The top of a TV stand carries 350 N from a television on one central foot or two outer ones, in a dry room, and may sag 3 mm; 10,000 are needed a year, from a shop that cannot band edges. Positions are (x right, y rear) from the middle of the case: end panels 437 mm deep have outer faces at x ±749.5, dividers are centred on x ±287.5, and all four have cam connectors (bolt thread 6x8 mm) at y −134.5, −6.5 and 121.5 and 6 mm dowels, 8 mm proud, at y −166.5 and 153.5, in rows at x ±739 and ±287.5. A 3 mm back, 1,474 mm wide, rises 5.5 mm above them at y 207, 2 mm wall straps with 4x30 screws pull on the rear edge at x ±406.5, and the doors in front have 20 mm corner radii.

Sag sets the thickness. Over the 575 mm between divider centres, 350 N bends a 22 mm MDF board by 1.2 mm, or 0.6 mm as it runs on over the dividers, which leaves room for creep. MDF also lets the bare edges be sealed with varnish, so no banding is needed.

The board is sawn to 1,499 x 437 mm, flush with the end panels. Its upper ends are rounded 20 mm to follow the doors, which leaves a 2 mm square edge at the joint. The outer row of fixings lies under that round, so its holes are only 9 mm deep and keep at least 5.7 mm of cover.

The groove for the back is 4 mm wide and 6 mm deep, giving the 3 mm panel play. It stops 10 mm short of each end, so it never shows from the side. The strap pilots enter the rear edge at mid-thickness, above the groove.

The part in FreeCAD (millimetres):

```python
"""Top, drawn underside up: z = 0 is the underside, x runs left and y to the rear."""

import FreeCAD as App
import Part
from FreeCAD import Vector

WIDTH = 1499
DEPTH = 457
CORNER_R = 20
BAY_W = 560
DECK_T = 22
SIDE_T, DIVIDER_T = 18, 15
BACK_T, BACK_INSET, BACK_LAP = 3, 10, 5.5
GROOVE_W, GROOVE_DEPTH = 4, 6
DOOR_T, DOOR_GAP = 18, 2
CAM_AXIS = 7.5
CAM_ROW = (-128, 0, 128)
CAM_THREAD_L = 8
CAM_PILOT = 5
CASE_DOWEL_D = 6
DOWEL_IN_DECK = 8
DOWEL_ROW = (-160, 160)
HOLE_SPARE = 1  # depth under a dowel, cam bolt or screw
STRAP_T = 2
STRAP_PITCH = 813
LONG_SCREW_L, LONG_SCREW_PILOT = 30, 2.8
CASE_D = DEPTH - DOOR_T - DOOR_GAP
INNER_W = WIDTH - 2 * SIDE_T
BACK_W = INNER_W + 2 * BACK_LAP
BACK_Y, GROOVE_L = CASE_D / 2 - BACK_INSET - BACK_T / 2, BACK_W + GROOVE_W + 1
INNER_D = CASE_D - BACK_INSET - BACK_T
INNER_Y = (INNER_D - CASE_D) / 2
END_X, DIVIDER_X = INNER_W / 2 + CAM_AXIS, (BAY_W + DIVIDER_T) / 2  # rows of fixings
BOTH = (-1, 1)


def deck_rows(rows, row):
    return [Vector(side * x, INNER_Y + y, 0) for x in rows for side in BOTH for y in row]


deck = Part.makeBox(WIDTH, CASE_D, DECK_T, Vector(-WIDTH / 2, -CASE_D / 2, -DECK_T))
corners = [
    e for e in deck.Edges
    if e.BoundBox.ZMax < -DECK_T / 2 and e.BoundBox.XLength < 1
]
deck = deck.makeFillet(CORNER_R, corners)

# groove for the back
r = GROOVE_W / 2
x = GROOVE_L / 2 - r
front, rear = BACK_Y - r, BACK_Y + r
outline = Part.Wire([
    Part.LineSegment(Vector(-x, front, 0), Vector(x, front, 0)).toShape(),
    Part.Arc(Vector(x, front, 0), Vector(x + r, BACK_Y, 0), Vector(x, rear, 0)).toShape(),
    Part.LineSegment(Vector(x, rear, 0), Vector(-x, rear, 0)).toShape(),
    Part.Arc(Vector(-x, rear, 0), Vector(-x - r, BACK_Y, 0), Vector(-x, front, 0)).toShape(),
])
deck = deck.cut(Part.Face(outline).extrude(Vector(0, 0, -GROOVE_DEPTH)))

# dowel holes
holes = [
    Part.makeCylinder(CASE_DOWEL_D / 2, DOWEL_IN_DECK + HOLE_SPARE, p, Vector(0, 0, -1))
    for p in deck_rows([END_X, DIVIDER_X], DOWEL_ROW)
]

# cam bolt pilots
holes += [
    Part.makeCylinder(CAM_PILOT / 2, CAM_THREAD_L + HOLE_SPARE, p, Vector(0, 0, -1))
    for p in deck_rows([END_X, DIVIDER_X], CAM_ROW)
]

# strap screw pilots
holes += [
    Part.makeCylinder(
        LONG_SCREW_PILOT / 2,
        LONG_SCREW_L - STRAP_T + HOLE_SPARE,
        Vector(side * STRAP_PITCH / 2, CASE_D / 2, -DECK_T / 2),
        Vector(0, -1, 0),
    )
    for side in BOTH
]

result = deck.cut(holes)
Part.show(result)
```
